- Body of the hand-filled water pump in a teaching toy. The child should see the water move.
- Datum: where the rocking axis crosses the bore's axis. It rocks about 7° on two fixed pins, 3.85 mm across, that reach 4.4 mm inward from faces 11.3 mm either side.
- Inside runs a 7.5 mm piston with a soft seal of 8.0 mm free diameter, made for a 7.7 mm bore. Seal front at its foremost: 2.7 mm behind the datum. Piston's rear face at its rearmost: 36.3 mm.
- The rod's cross head comes to 44.8 mm. A clip-on cap adds 1.3 mm to the rear end; its skirt bore is 10.26 mm, with two opposite windows, 2.4 mm wide at the end wall and 2.0 mm at their catching edges, which lie 2.9 mm forward of that end.
- In front, a soft hose of 2.5 mm bore is pushed on by hand.
- 8 mm is free above the bore's axis.
- Pressure: 2 bar. Volume: 100,000 a year.

Seeing the water decides the material: clear polycarbonate, injection moulded. The mould parts along the axis, and slides core the bore and the nipple. The bore has no draft, so the seal is squeezed alike over the whole stroke.

Outside it is 10.2 mm, which centres the cap and leaves a 1.25 mm wall. At 2 bar the hoop stress is 0.2 × 3.85 / 1.25 = 0.6 MPa, so moulding sets the wall, not pressure.

The rear end is at 42 mm. That leaves 5.7 mm behind the piston, and 1.5 mm between the fitted cap and the rod's cross head. The floor lies 3.4 mm ahead of the datum, well clear of the seal. Two ramped lugs let the cap ride on and catch in its windows.

Hollow trunnions reach out to 11.0 mm, 0.3 mm short of each face. The nipple is 3.6 mm across with a 4.0 mm barb, so the hose stretches over it and grips.

CAD program (build123d, mm):

```python
"""Master barrel."""

from math import acos, radians, sin, tan
from build123d import *

HOLE = 4.0
DRAFT = 1.0
CORE_DRAFT = 0.6
LEAD = 0.3
PEG_L = 4.4
SHAFT = (0, 0)
BARREL_D, BORE, BARREL_FRONT, BARREL_FLOOR = 10.2, 7.7, -4.7, 1.3
MASTER_L = 42.0
TRUNNION_D, TRUNNION_Z = 7.0, 11.0
NIPPLE_D, NIPPLE_BORE, NIPPLE_ROOT, NIPPLE_END = 3.6, 1.4, -8.5, -14.0
CATCH_BACK = 2.8


def filled(edges):
    face = Face(Wire(edges))
    return Sketch([face if face.normal_at().Z > 0 else -face])


def outline(*corners):
    """A face through corners (x, y), or (x, y, radius) where they are rounded."""
    runs = []
    for before, corner, after in zip(corners[-1:] + corners[:-1], corners, corners[1:] + corners[:1]):
        p = Vector(corner[:2])
        if len(corner) == 2:
            runs.append([p])
            continue
        a, b = (Vector(before[:2]) - p).normalized(), (Vector(after[:2]) - p).normalized()
        half, radius = acos(a.dot(b)) / 2, corner[2]
        runs.append([p + a * (radius / tan(half)), p + (a + b).normalized() * (radius / sin(half) - radius), p + b * (radius / tan(half))])
    edges = []
    for run, following in zip(runs, runs[1:] + runs[:1]):
        if len(run) == 3:
            edges.append(Edge.make_three_point_arc(*run))
        if (following[0] - run[-1]).length > 1e-6:
            edges.append(Edge.make_line(run[-1], following[0]))
    return filled(edges)


def circles(d, *centres):
    with BuildSketch() as sketch:
        with Locations(*centres):
            Circle(d / 2)
    return sketch.sketch


def prism(sketch, z0, z1, taper=DRAFT):
    """The sketch drawn from z0 to z1, narrowing on its way."""
    way, solids = Vector(0, 0, z1 - z0), []
    for face in sketch.faces():
        solid = Solid.extrude(Pos(0, 0, z0) * face, way)
        walls = [f for f in solid.faces() if abs(f.normal_at().Z) < 0.5]
        solids.append(solid.draft(walls, Plane((0, 0, z0), z_dir=way), taper) if taper else solid)
    return solids


def pocket(sketch, z0, z1, taper=DRAFT):
    add(prism(sketch, z0, z1, taper), mode=Mode.SUBTRACT)


def slab(sketch, z0, z1, parting=None):
    """A body that is drafted both ways from its parting plane."""
    parting = (z0 + z1) / 2 if parting is None else parting
    add(prism(sketch, parting, z0) + prism(sketch, parting, z1))


def turning(profile, start=(0, 0, 0), way=(0, 0, 1), mode=Mode.ADD):
    """A round feature from its half section, (radius, length along way)."""
    frame = Plane(start, z_dir=way)
    revolve(Plane(start, x_dir=frame.x_dir, z_dir=-frame.y_dir) * outline(*profile), Axis(start, way), mode=mode)


def peg(start, way, d, length=PEG_L, sunk=0.0, taper=0.0):
    tip = d / 2 - length * tan(radians(taper))
    turning([(0, -sunk), (d / 2, -sunk), *([(d / 2, 0)] if sunk and taper else []), (tip, length - LEAD), (tip - LEAD, length), (0, length)], start, way)


length = MASTER_L

r, n = BARREL_D / 2, NIPPLE_D / 2
with BuildPart() as part:
    turning([(0, NIPPLE_END), (n - 0.05, NIPPLE_END), (n + 0.2, NIPPLE_END + 1.5), (n, NIPPLE_END + 1.5), (n, NIPPLE_ROOT), (2.5, NIPPLE_ROOT),
             (2.5, BARREL_FRONT - 0.4), (r, BARREL_FRONT, 1), (r, length - LEAD), (r - LEAD, length), (0, length)], way=(1, 0, 0))
    slab(circles(TRUNNION_D + 0.2, SHAFT), -TRUNNION_Z, TRUNNION_Z)
    for way in (-1, 1):
        pocket(circles(HOLE + 0.1, SHAFT), way * TRUNNION_Z, way * (r + 0.2), CORE_DRAFT)
        catch = length - CATCH_BACK  # the cap's lugs, as snap barbs
        slab(outline((catch, way * (r - 0.5)), (catch, way * (r + 0.5)), (catch + 0.4, way * (r + 0.5)), (catch + 1.7, way * (r - 0.1)),
                     (catch + 1.7, way * (r - 0.5))), -0.9, 0.9)
        peg((length - 9, way * r, 0), (0, way, 0), 1.8, 0.7, 0.4)
    turning([(0, NIPPLE_END), (NIPPLE_BORE / 2, NIPPLE_END), (NIPPLE_BORE / 2, BARREL_FRONT + BARREL_FLOOR), (BORE / 2, BARREL_FRONT + BARREL_FLOOR),
             (BORE / 2, length - 1), (BORE / 2 + LEAD, length), (0, length)], way=(1, 0, 0), mode=Mode.SUBTRACT)

result = part.part
```
